This pipe carries air from a hand vent valve to the chamber of a vacuum oven. It joins two compression fittings for tube of 6 mm outside diameter, whose axes lie in one level plane and cross at a right angle. From that crossing the tube's end stop is 36 mm away in the chamber's fitting and 115 mm away in the valve's. Each fitting takes in 12 mm of tube, which must be straight and round there. The pipe works between atmosphere and 200 Pa, close to a chamber at 180 °C, and may meet solvent vapour.

With both ends given, one right-angled bend is enough, and the short leg decides its radius. I bend it at 15 mm, two and a half tube diameters. Of the 36 mm leg, 15 mm goes into the bend and 12 mm into the fitting, which leaves 9 mm of straight tube outside the nut. A radius of 24 mm would use up all of that. The long leg keeps 88 mm.

The tube is 304 stainless, for the heat and the vapour, with a 1 mm wall that supports the ferrules and leaves a 4 mm bore. It is cut about 145 mm long and bent cold, with no welded or soldered joint that could leak.

The model, in OpenSCAD:

```openscad
// Vent line. The origin is the middle of the tube's end in the chamber's fitting; the axes cross at x = -36, and z is up.

$fn = 96;

W = 810;
DOOR_W = 660;
XC = (W - DOOR_W) / 2;
ROOM_W = 500;
ROOM_T = 5;
OUT_X = ROOM_W / 2 + ROOM_T;
XV = -301;
VENT_Z = 538;
VENT_END = -50;
LINE_D = 6;
LINE_WALL = 1;
LINE_R = 15;
LINE_IN = 15;
EXTENSION_L = 70;
LINE_X = XC - OUT_X - EXTENSION_L - LINE_IN;
VENT_LINE = [[LINE_X, 180, VENT_Z], [XV, 180, VENT_Z], [XV, LINE_IN - VENT_END, VENT_Z]];
points = [for (p = VENT_LINE) p - VENT_LINE[0]];
r = LINE_R;
d = LINE_D;
bore = LINE_D - 2 * LINE_WALL;
eps = 0.01;

// Round rod along the line, longer by extra at both ends
module rod(d, extra = 0) {
    corner = points[1];
    end = points[2];

    // Leg along x
    translate([extra, 0, 0])
        rotate([0, -90, 0])
            cylinder(d = d, h = -corner[0] - r + extra + eps);

    // Bend
    translate([corner[0] + r, corner[1] - r, 0])
        rotate([0, 0, 90])
            rotate_extrude(angle = 90)
                translate([r, 0])
                    circle(d = d);

    // Leg along y
    translate([end[0], end[1] - extra, 0])
        rotate([-90, 0, 0])
            cylinder(d = d, h = corner[1] - end[1] - r + extra + eps);
}

difference() {
    rod(d);
    if (bore > 0)
        rod(bore, extra = 1);
}
```
